Three inductive switches on a router tell the control that an axis is near its end stop. Each needs a target on the part that it travels past.

- The switch is 12 mm across, with a rated range of 4 mm on steel. It should work at about half of that.
- Its face passes 8 mm from a flat steel surface, which carries the target. The narrowest such surface is 19 mm high, with the switch's axis within 0.5 mm of its middle.
- Datum: the switch's axis when the machine touches its stop. The signal must come 10 mm before that point. It must hold while the rubber buffer gives, by up to 17 mm more.
- Chips and dust; no load.
- 600 a year.

A short piece of flat bar does this job. Mild steel gives the switch its full rated range and can be welded to the surface behind it, so the switching point cannot slip.

- **Thickness, 6 mm:** this leaves a 2 mm gap to the switch, half its range. The steel behind is then 8 mm away, out of range. A 2 mm strip would leave the gap too wide.
- **Height, 16 mm:** covers the 12 mm face with 2 mm to spare above and below, and still fits on the 19 mm surface.
- **Length, 40 mm:** 10 mm before the stop and 30 mm beyond it. At 17 mm of buffer travel the switch's face reaches 17 + 6 = 23 mm, so it is still fully covered, with 7 mm to spare.

It has no holes. The bar is sawn, welded and painted with the structure.

CAD program (build123d, mm):

```python
"""Home flag. X runs along the travel, Y through the thickness, Z up. The origin is the bar's middle, 10 mm beyond the switch's axis at the stop."""

from collections import namedtuple
from build123d import *

CLEARANCE = {4: 4.5, 5: 5.5, 6: 6.6, 8: 9.0, 10: 11.0}
COUNTERBORE, COUNTERSINK = {5: 10, 6: 11, 8: 14}, {4: 9}
ON_TOP = (Align.CENTER, Align.CENTER, Align.MAX)
ACROSS = {"X": Plane.YZ, "Y": Plane.ZX, "Z": Plane.XY}
Stock = namedtuple("Stock", "axis kind w h length wall r", defaults=(0, 0))


def steps_of(holes):
    """Diameter and depth of each step of a hole; a blind hole is drilled deeper than it is tapped or reamed."""
    if holes.kind == "reamed" and not holes.through:
        return [(holes.d, holes.depth), (holes.d - 0.2, holes.depth + 1)]
    if holes.kind in ("bolted", "countersunk"):
        return [(CLEARANCE[holes.d], holes.depth)] + ([(COUNTERBORE[holes.d], holes.sink)] if holes.sink else [])
    return [(holes.d, holes.depth)] + ([] if holes.through else [(holes.d - holes.pitch, holes.depth + 3 * holes.pitch)])


def mouths(holes):
    return [Plane(point, z_dir=-Vector(holes.way)).location for point in holes.at]


def drill(*patterns):
    for holes in patterns:
        with Locations(*mouths(holes)):
            for d, depth in steps_of(holes):
                Cylinder(d / 2, depth, align=ON_TOP, mode=Mode.SUBTRACT)
            if holes.kind == "countersunk":
                CounterSinkHole(CLEARANCE[holes.d] / 2, COUNTERSINK[holes.d] / 2, holes.depth, 90)


def section(stock):
    """The section of a tube, flat bar or angle, midway along its length."""
    with BuildSketch(ACROSS[stock.axis]) as sketch:
        if stock.kind == "box":
            RectangleRounded(stock.w, stock.h, stock.r)
            RectangleRounded(stock.w - 2 * stock.wall, stock.h - 2 * stock.wall, stock.r - stock.wall, mode=Mode.SUBTRACT)
        elif stock.kind == "angle":
            Rectangle(stock.w, stock.wall, align=Align.MIN)
            Rectangle(stock.wall, stock.h, align=Align.MIN)
        else:
            Rectangle(stock.w, stock.h)
    return sketch.sketch


def sawn(stock, *patterns):
    with BuildPart() as part:
        extrude(section(stock), amount=stock.length / 2, both=True)
        drill(*patterns)
    return part.part


HOME_FLAG = Stock("X", "rect", 6, 16, 40)

result = sawn(HOME_FLAG)
```
